Please design the long outer wall of a games table's cabinet. It leans 12°, top outward, and its top and bottom edges are level, 144 mm apart in height. Take x from the table's middle and depth from the wall's upper outer edge.

- Four cross beams, 18 thick, are glued into its inner face at x = ±330 and ±900, up to 5 deep.
- Beside each beam a block is held by two 4 mm wood screws, which enter the inner face by 12, at x = ±307 and ±877, 66 and 110 down the slope.
- A corner cover is screwed up into the lower edge at x = ±1001, 38 in, with a 3.5 x 19 screw through a 2.5 mm ledge. It hides everything beyond x = ±983.
- The end walls begin at x = ±1086.

A rail rests on the top edge and may put 800 N on it anywhere. The wall is in plain sight, indoors. We need 10,000 a year.

A long, flat, visible board suits MDF, here 18 mm thick and painted silver. It is ripped from sheet with both edges bevelled 12°, so that the rail sits flat on the top and the cover on the bottom.

The worst place for the 800 N is a free end, 162 mm past the last beam's housing. In the 13 mm of thickness left there, the wall sees 2.7 MPa in its height and 6.5 MPa across its thickness because of the lean. Together that is 9.2 MPa, under the 20 MPa or so that MDF bears.

The wall is 2142 long. It stops 15 mm short of the end walls, and the covers hide its ends.

Four housings, 18.5 wide and 5 deep, run the full height, so the beams locate the wall while the glue sets. Pilots of 2.8 mm for the blocks are 13 deep and stay clear of the show face. The edge pilots are 2.5 mm and 19 deep, to keep the MDF from splitting.

The model, in OpenSCAD:

```openscad
// Side wall, drawn lying on its outer face: x from the table's middle, y up the slope from the upper outer edge, z in from the outer face.

$fn = 96;

FIT = 0.5;
LENGTH = 2286;
HEIGHT = 815;
RAIL_H = 40;
RAIL_LIP = 9;
BED_Z = HEIGHT - RAIL_H;
WALL_T = 18;
WALL_INSET = 8;
WALL_END = 72;
WALL_Z = 640;
LEAN = 12;
COVER_SCREW = [142, 46];
BEAM_T = 18;
BEAM_XS = [-900, -330, 330, 900];
HOUSING = 5;
BLOCK = 28;
BLOCK_PITCH = 44;
CLEAT_DROP = 88;
SLOPE = tan(LEAN);
WALL_TOP = BED_Z + RAIL_LIP;
WALL_H = (WALL_TOP - WALL_Z) / cos(LEAN);
PILOT_4 = 2.8;
PILOT_35 = 2.5;
PILOT_DEPTH = 12;
EDGE_DEPTH = 19;
BOTH = [-1, 1];
eps = 0.01;

// Blocks on a wall's inner face, one on the inboard side of each beam.
function cleats(beams, y = -CLEAT_DROP) =
    [for (x = beams) [x - sign(x) * (BEAM_T + BLOCK) / 2, y]];

// The two screws that hold each block to its panel, where they enter the panel.
function pairs(blocks) =
    [for (b = blocks, side = BOTH) [b[0], b[1] + side * BLOCK_PITCH / 2]];

// The corner covers' screws in a wall's lower edge.
function edge_pilots(span) =
    let (y = COVER_SCREW[1] - WALL_INSET - (WALL_TOP - WALL_Z) * SLOPE)
    [for (x = BOTH) [x * (span / 2 - COVER_SCREW[0]), y]];

module wall_section() {
    polygon([
        [0, 0],
        [-WALL_T * SLOPE, WALL_T],
        [-WALL_H - WALL_T * SLOPE, WALL_T],
        [-WALL_H, 0]
    ]);
}

module side_wall(span, beams) {
    difference() {
        rotate([90, 0, 90])
            linear_extrude(height = span - 2 * WALL_END, center = true)
                wall_section();

        // Beam housings across the inner face
        for (x = beams)
            translate([x - (BEAM_T + FIT) / 2, -1.5 * WALL_H, WALL_T - HOUSING])
                cube([BEAM_T + FIT, 3 * WALL_H, HOUSING + eps]);

        // Block pilots in the inner face
        for (p = pairs(cleats(beams)))
            translate([p[0], p[1], WALL_T - PILOT_DEPTH - 1])
                cylinder(d = PILOT_4, h = PILOT_DEPTH + 1 + eps);

        // Cover pilots, square to the leaning lower edge
        translate([0, -WALL_H, 0])
            rotate([LEAN, 0, 0])
                for (p = edge_pilots(span))
                    translate([p[0], -eps, p[1]])
                        rotate([-90, 0, 0])
                            cylinder(d = PILOT_35, h = EDGE_DEPTH + eps);
    }
}

side_wall(LENGTH, BEAM_XS);
```
